Design the shelf that holds the flight controller at the centre of a racing quadcopter, above the power board. Take the centre of the shelf as datum, x across and y along.

It rests on four round posts, 6 mm across with M3 threads, at (±26.5, ±27) mm. Screws with 4 mm shoulders seat on it from above, each with a 3.8 × 1.5 mm O-ring round its shoulder. Taller 6 mm posts pass by at (±26.5, ±42.5) mm, and the shelf must stay clear of them.

The controller is 36 mm square with M3 holes on a 30.5 mm square; some builders use a slightly larger pattern. A cable bundle up to 15 mm thick comes up through the middle. Equipment may also be held here with a 20 mm strap, so allow for 20 N pressing down. Expect vibration and damp. One goes in each aircraft, 1,000 a year.

A flat shelf with through openings only is quickest to cut by laser, here from 1.2 mm aluminium 7075-T6, anodised.

The load is small. Across the middle, the cable hole and the strap slots' eyes leave 22 mm of width. Over the 54 mm between posts, 20 N gives (20 × 54 / 4) / (22 × 1.2² / 6) = 51 MPa, a tenth of yield.

The deck is 60 mm long, so its ends stay 9.5 mm short of the taller posts. It is 53 mm wide, with a round ear of 3 mm radius at each post, so the edge follows the post instead of widening the whole deck.

Four diagonal slots, 3.2 mm wide, take M3 patterns from 29 to 43.5 mm square. The central hole is 19 mm, and the strap slots are 22.5 mm long. Two short slots lie on the centre line. Post holes of 3.2 mm leave a seat for the 4 mm shoulders.

The model, in build123d:

```python
"""Middle deck."""

import math
from build123d import *

DECK_T = 1.2
BODY_W = 53
BLEND_R = 1
MOUNT_SLOT_W = 3.2  # for M3
POST_D = 6
POST_ROWS = BODY_W  # the posts stand on the deck's edges
SPACER_PITCH = 54
POST_HOLE_D = 3.2  # close M3 clearance, which leaves a seat for the screw's shoulder
SLOT_W = 3
EYE_D = 6
CENTRE_HOLE_D = 19
BOARD_SLOT_SQUARES = (29, 43.5)  # at the outer ends an M3 nut still clears the posts and the O-rings on their screws
STRAP_ROWS = 38.5
STRAP_SLOT_L = 22.5
MIDDLE_SLOT_PITCH = 44
MIDDLE_SLOT_L = 9.5


def corners(across, along):
    """The four corners of a rectangle about the origin."""
    return [(x * across / 2, y * along / 2) for y in (-1, 1) for x in (-1, 1)]


SPACERS = corners(POST_ROWS, SPACER_PITCH)


def diagonal_slots(near, far, width):
    """Four slots at 45 degrees, for screws anywhere between two hole circles."""
    with BuildSketch(mode=Mode.PRIVATE) as slots:
        with PolarLocations((near + far) / 4, 4, start_angle=45):
            SlotCenterToCenter((far - near) / 2, width)
    return slots.sketch


def square_mount(squares, width):
    """Diagonal slots for boards whose holes lie on a square between two sizes."""
    return diagonal_slots(*(side * math.sqrt(2) for side in squares), width)


def controller_openings():
    """Cable hole, board slots and strap slots in the middle of the deck."""
    with BuildSketch(mode=Mode.PRIVATE) as openings:
        Circle(CENTRE_HOLE_D / 2)
        add(square_mount(BOARD_SLOT_SQUARES, MOUNT_SLOT_W))
        with GridLocations(STRAP_ROWS, 0, 2, 1):
            SlotOverall(STRAP_SLOT_L, SLOT_W, rotation=90)
    return openings.sketch


def on_sides(vertices, reach):
    """The corners on the two long edges of the deck, within reach of its middle."""
    return vertices.filter_by(lambda v: abs(abs(v.X) - BODY_W / 2) < 1e-6 and abs(v.Y) < reach)


def deck_outline(post_pitch, posts):
    """A deck whose end posts stand post_pitch apart, with a round ear at every post."""
    with BuildSketch(mode=Mode.PRIVATE) as outline:
        Rectangle(BODY_W, post_pitch + POST_D)
        with Locations(*posts):
            Circle(POST_D / 2)
        fillet(on_sides(outline.vertices(), post_pitch / 2), BLEND_R)
    return outline.sketch


with BuildPart() as deck:
    extrude(deck_outline(SPACER_PITCH, SPACERS), amount=DECK_T)
    with BuildSketch():
        add(controller_openings())
        with GridLocations(STRAP_ROWS, 0, 2, 1):
            Circle(EYE_D / 2)
        with GridLocations(0, MIDDLE_SLOT_PITCH, 1, 2):
            SlotOverall(MIDDLE_SLOT_L, SLOT_W, rotation=90)
    extrude(amount=DECK_T, mode=Mode.SUBTRACT)
    with Locations(*SPACERS):
        Hole(POST_HOLE_D / 2)

result = deck.part
```
